We need the single push button on top of a robot vacuum cleaner. It passes a finger's push of about 2 N down to a switch on the circuit board.

Heights are from the top of the switch's plunger, which moves 0.4 mm. The cover plate lies from 19.4 to 21.9 and has an opening of 36.5 x 23.5 mm with fully round ends; the button should end flush with it. Under the plate, a ledge at 17.4 has a similar opening of 33 x 20 mm, in a pocket of 41 x 28 mm. Plate and ledge are screwed together after the button is laid in, and nothing else may hold it.

A green and a red lamp sit beside the switch. They must show through the button when lit, and it should look black when they are off. Tolerances must never press the switch by themselves. Indoor use, 60,000 a year.

The lamps decide the material: dark-tinted, translucent polycarbonate, injection moulded. The top is 2 mm thick where the light passes.

The cap is 36 x 23 mm, which leaves 0.25 mm all round in the opening. A flange of 39 x 26 mm at its foot is too large for the plate's opening above and for the ledge's below, so the button is captive without a clip or screw.

The flange's upper face rests 0.4 mm under the plate. That play takes up the stack of tolerances before it can load the switch. With the ledge at 17.4, the flange's lower face would be 0.6 mm above it, more than the 0.4 mm stroke, so under a push on the middle the switch would bottom first.

Pushed off its middle, the button would fail there: it would tip until one end of the flange is 0.4 mm up against the plate and the other 0.6 mm down on the ledge, and the stem would then have sunk only (0.6 - 0.4) / 2 = 0.1 mm. From there a push 10 mm off the middle would have to reach about 2 x 19.5 / 9.5 = 4.1 N to work the switch. Tolerances can also leave the button 0.4 mm lower; even a push on the middle would then stop after 0.6 - 0.4 = 0.2 mm, short of the stroke. The button's shape can't cure this: the flange needs 0.4 mm above it and 2 mm below, and only 2 mm lie between ledge and plate.

So the ledge's designer is asked to lower it by 1.5 mm, to 15.9, at its full thickness, and to carry the pocket's wall down to it. The button depends on this. The flange is then 2.1 mm above the ledge, and the stem can sink (2.1 - 0.4) / 2 = 0.85 mm even when the button tips. A push 10 mm off the middle then works the switch with about 2 x 19.5 / 29.5 = 1.3 N, as the button turns about its far end under the plate. If the button sits 0.4 mm lower, (1.7 - 0.8) / 2 = 0.45 mm is left, still more than the stroke.

A stem of crossed ribs, 6 mm wide and 1.8 mm thick at the root, reaches 19 mm below the flange's upper face to the plunger. The cross is stiff, sinks the visible face less than a solid stem would, and leaves room for light on all sides. Its draft lets it leave the mould.

The part in build123d (millimetres):

```python
"""Button. Of dark-tinted, translucent PC: it looks black until one of the two status lamps beside its switch shines through it.

z = 0 is the flange's upper face, 19 above the top of the switch's plunger. TOP (the cover plate's upper face) and BOARD_Z (the circuit board's underside) are heights above the floor.
"""

from build123d import *

WALL = 2.5
DRAFT = 1
TOP = 70.5
BUTTON_L = 36
BUTTON_W = 23
BUTTON_PLAY = 0.4  # over its flange, so that no stack of tolerances presses the switch
BOARD_Z = 42
BOARD_T = 1.6
CUT = Mode.SUBTRACT


def plate(length, width, r=0, at=((0, 0),)):
    with BuildSketch() as s:
        with Locations(*at):
            RectangleRounded(length, width, r) if r else Rectangle(length, width)
    return s.sketch


def slots(length, width, at=((0, 0),), turn=0):
    with BuildSketch() as s:
        with Locations(*at):
            SlotOverall(length, width, rotation=turn)
    return s.sketch


def drafted(sketch, z0, z1, draft=DRAFT):
    """Solids that have the sketch's size at z0 and narrow toward z1."""
    neutral = Plane((0, 0, z0), z_dir=(0, 0, z1 - z0))
    solids = extrude(Pos(0, 0, z0) * sketch, amount=abs(z1 - z0), dir=neutral.z_dir, mode=Mode.PRIVATE).solids()
    return [s.draft([f for f in s.faces() if abs(f.normal_at().Z) < 0.5], neutral, draft) if draft else s for s in solids]


def draw(sketch, z0, z1, draft=DRAFT, mode=Mode.ADD, at=(Location(),)):
    """Extrudes a sketch from z0 to z1 with draft, in each of the frames given."""
    solids = drafted(sketch, z0, z1, draft)
    add([place * s for place in at for s in solids], mode=mode)


def block(sketch, z0, z1, mode=Mode.ADD, at=(Location(),)):
    draw(sketch, z0, z1, 0, mode, at)


with BuildPart() as p:
    draw(slots(BUTTON_L, BUTTON_W, turn=90), 0, WALL + BUTTON_PLAY, 2)
    chamfer(p.edges().group_by(Axis.Z)[-1], 0.5)
    block(slots(BUTTON_L + 3, BUTTON_W + 3, turn=90), -1, 0)  # the flange, 2.1 above the lowered ledge
    block(slots(BUTTON_L - 3.6, BUTTON_W - 3.6, turn=90), -1, 0.9, CUT)
    length = TOP - WALL - BUTTON_PLAY - BOARD_Z - BOARD_T - 5
    draw(plate(6, 1.8), 1, -length, 0.6)
    draw(plate(1.8, 6), 1, -length, 0.6)

result = p.part
```
